- Holds a toy robot's wing off its back plate and turns with the wing; in other models it guides a cord 1.5 mm thick.
- Runs on an M4 screw.
- On one side lies the wing's flat sheet, on the other a nut 7 mm across flats. The part is squeezed between them and is one of the faces that hold the wing by friction, up to 0.08 N m.
- The M4 × 12 screw must also pass the wing, two nuts and the back plate, 8 mm in all.
- Room round the screw: 13 mm across at the wing's sheet. The wing bends toward the part by 45°, with an inside radius of 0.8 mm; the bend begins 6.5 mm from the screw's axis and turns with the part.
- 100,000 a year; black.

Of the 12 mm screw, 4 mm are left; the roller takes 3.5 mm, so the last nut is still full of thread.

It is an ABS moulding, 13 mm across. A solid disc is not needed: a tube with 1.4 mm walls round the 4.2 mm bore takes the squeeze, a rim with 1.4 mm walls takes the cord, and a 1 mm web joins them. With friction at 0.15 on two faces, 0.08 N m needs about 0.08 / (2 × 0.15 × 0.0026) = 103 N, or 7 MPa on the tube's end. ABS settles a little under that, so the pivot has to be set again after a while.

The groove is 1.6 mm wide and 0.6 mm deep, round in section to suit the cord. It is an undercut for a mould that opens along the axle, so two jaws form the rim from the sides, with the gate beside the groove.

The wing's bend sets the diameter: it begins 6.5 mm from the axis. At 14 mm across, the roller's end would be flat out to 6.6 mm and the rim would touch the bend; at 13.5 mm it would be flat to 6.3 mm, and the play of roller and wing on the screw could take all of the 0.2 mm left. At 13 mm the end is flat to 6.1 mm. That leaves 0.4 mm to the bend, of which the play can take 0.2 mm; the rest is for a bend that lies a little nearer.

The model, in FreeCAD:

```python
"""Roller."""

from math import radians, tan

import FreeCAD as App
import Part
from FreeCAD import Vector

hole_d = 4.2
draft = 1
edge_r = 0.4
roller_d, roller_h, groove_w, groove_depth = 13, 3.5, 1.6, 0.6  # the end stays clear of the wing's bend, 6.5 from the axis
roller_wall, roller_web = 1.4, 1


def taper(height):
    return height * tan(radians(draft))


def circles(shape):
    return [e for e in shape.Edges if isinstance(e.Curve, Part.Circle)]


def ring(inner, outer, height):
    """A ring's wall, drafted both ways from the parting."""
    half, lost = height / 2, taper(height / 2)
    points = [(inner, 0), (inner + lost, -half), (outer - lost, -half), (outer, 0), (outer - lost, half), (inner + lost, half)]
    outline = Part.makePolygon([Vector(x, 0, z) for x, z in points + points[:1]])
    wall = Part.Face(outline).revolve(Vector(0, 0, 0), Vector(0, 0, 1), 360)
    edges = [e for e in circles(wall) if e.Curve.Radius > (inner + outer) / 2 and abs(e.Curve.Center.z) > half / 2]
    return wall.makeFillet(edge_r, edges)


def inside_corners(shape, height):
    """The corners where a web of that height meets the walls."""
    return [e for e in circles(shape) if abs(abs(e.Curve.Center.z) - height / 2) < 0.01]


def roller_groove():
    """The cord groove round the roller."""
    radius = groove_w ** 2 / (8 * groove_depth) + groove_depth / 2
    return Part.makeTorus(roller_d / 2 - groove_depth + radius, radius)


hub = ring(hole_d / 2, hole_d / 2 + roller_wall, roller_h)
rim = ring(roller_d / 2 - roller_wall, roller_d / 2, roller_h)

# the web runs from the middle of one wall to the middle of the other
base = Vector(0, 0, -roller_web / 2)
web = Part.makeCylinder((roller_d - roller_wall) / 2, roller_web, base)
web = web.cut(Part.makeCylinder((hole_d + roller_wall) / 2, roller_web, base))

part = hub.multiFuse([rim, web]).removeSplitter()
part = part.makeFillet(edge_r, inside_corners(part, roller_web))
part = part.cut(roller_groove())

result = part
Part.show(result)
```
